A hand-turned three-way valve lets gas or room air into a small vacuum chamber. This part houses its ball and joins its three lines. Datum: the ball's centre, z up along the stem.

- Three female ports with straight 1/8-27 NPSC threads, for taped 1/8 NPT ends: gas at +x, air at -x, chamber at -z.
- Two seats round the ball, together 9 diameter, from z -5 to 5.
- Above them a gland and disc springs, then an M10 x 1 bolt threaded from z 9 to 16. Spring force 210 N.
- In each port a liner, pressed into a 3 mm hole. Its 5 mm head seats on a 118 degree cone with its apex 6.3 from the datum.
- A thin M14 x 1 nut round the outside at z 10.5 to 13.
- The handle's underside is at z 20.5. Its quarter-circle lug, 12.5 diameter, reaches down to z 17.3 and points to -y when shut. Stop it 90 degrees either way, against 1 N·m.
- Vacuum-tight with dry gases, oxygen included; 400 a year.

Brass C360 cuts cleanly, takes fine threads and suits dry oxygen. A block of bar is indexed in the lathe and each of its four arms turned, so the axes meet at the ball. Nickel plating follows, with the liner holes plugged to keep their press size.

The middle is a 15 mm cube, which leaves 3 mm round the 9 mm seat pocket. The ports are 13.5 mm across, with 1.6 mm of wall outside the pipe thread. Each port's drill point is left as the cone that seats the liner's head.

The neck is 12.5 mm outside the M10 thread. Its 44 mm² carries the springs' 210 N at 5 MPa.

Above z 17 only a quarter of the neck remains, toward +y. With the handle's quarter lug it leaves 360 - 90 - 90 = 180 degrees of travel. At 1 N·m the stop takes about 180 N on 1.25 x 2.7 mm, or 53 MPa.

The model, in CadQuery:

```python
"""Valve body. Gas enters at +x, air at -x; the chamber is below. All three ports are straight, 1/8-27 NPSC, for 1/8 NPT ends."""

import cadquery as cq

DRILL_POINT = 0.3
NPT_D = 10.3
NPT_DRILL = 9  # the standard's core is 8.7
VALVE_CUBE, PORT_D, PORT_SIDE, PORT_DOWN, PORT_EDGE = 15, 13.5, 20, 22, 0.5
PORT_THREAD, PORT_FLOOR = 7.5, 9
NECK_THREAD = 14
NECK_THREAD_Z = (9.5, 13.5)
NECK_D = 12.5
NECK_Z = 20
SEAT_D = 9
SEAT_H = 5
LINER_D = 3
BOLT_D = 10
BOLT_TAP_Z = 7
STOP_STEP_Z = 17


def revolved(*points):
    """A half section of (radius, z) points, revolved about z."""
    return cq.Workplane("XZ").polyline(points).close().revolve(360, (0, 0, 0), (0, 1, 0))


def drilled(d, depth):
    """The room that a drill leaves from z = 0 down, with its point."""
    return revolved((0, 0), (d / 2, 0), (d / 2, -depth), (0, -depth - DRILL_POINT * d))


def bore(d, top, depth):
    """A flat-bottomed round hole from z = top down."""
    return cq.Workplane("XY", origin=(0, 0, top)).circle(d / 2).extrude(-depth)


def three_quarters(z, side):
    """What is milled away to leave a quarter of the valve's neck standing toward side * y, as a stop."""
    plane = cq.Workplane("XY", origin=(0, 0, z))
    quarter = (
        plane.rect(NECK_D, NECK_D, centered=False)
        .extrude(NECK_Z - z)
        .rotate((0, 0, 0), (0, 0, 1), side * 90 - 45)
    )
    return plane.circle(NECK_D).extrude(NECK_Z - z).cut(quarter)


# each port's turn about y, from +z, and its length
ports = [(90, PORT_SIDE), (-90, PORT_SIDE), (180, PORT_DOWN)]
(low, high), neck, crest, r = NECK_THREAD_Z, NECK_D / 2, NECK_THREAD / 2, PORT_D / 2

body = cq.Workplane("XY").box(VALVE_CUBE, VALVE_CUBE, VALVE_CUBE)
body = body.union(
    revolved((0, 0), (neck, 0), (neck, low), (crest, low), (crest, high), (neck, high + crest - neck), (neck, NECK_Z), (0, NECK_Z))
)

for turn, length in ports:
    port = cq.Workplane("XY").circle(r).extrude(length).faces(">Z").edges().chamfer(PORT_EDGE)
    body = body.union(port.rotate((0, 0, 0), (0, 1, 0), turn))

for turn, length in ports:
    room = (
        drilled(NPT_DRILL, length - PORT_FLOOR)
        .translate((0, 0, length))
        .union(bore(NPT_D, length, PORT_THREAD))
        .union(bore(LINER_D, length, length - LINER_D))
    )
    body = body.cut(room.rotate((0, 0, 0), (0, 1, 0), turn))

body = body.cut(bore(SEAT_D, NECK_Z, NECK_Z + SEAT_H))
body = body.cut(bore(BOLT_D, NECK_Z, NECK_Z - BOLT_TAP_Z))  # M10 x 1
body = body.cut(three_quarters(STOP_STEP_Z, 1))

result = body
```
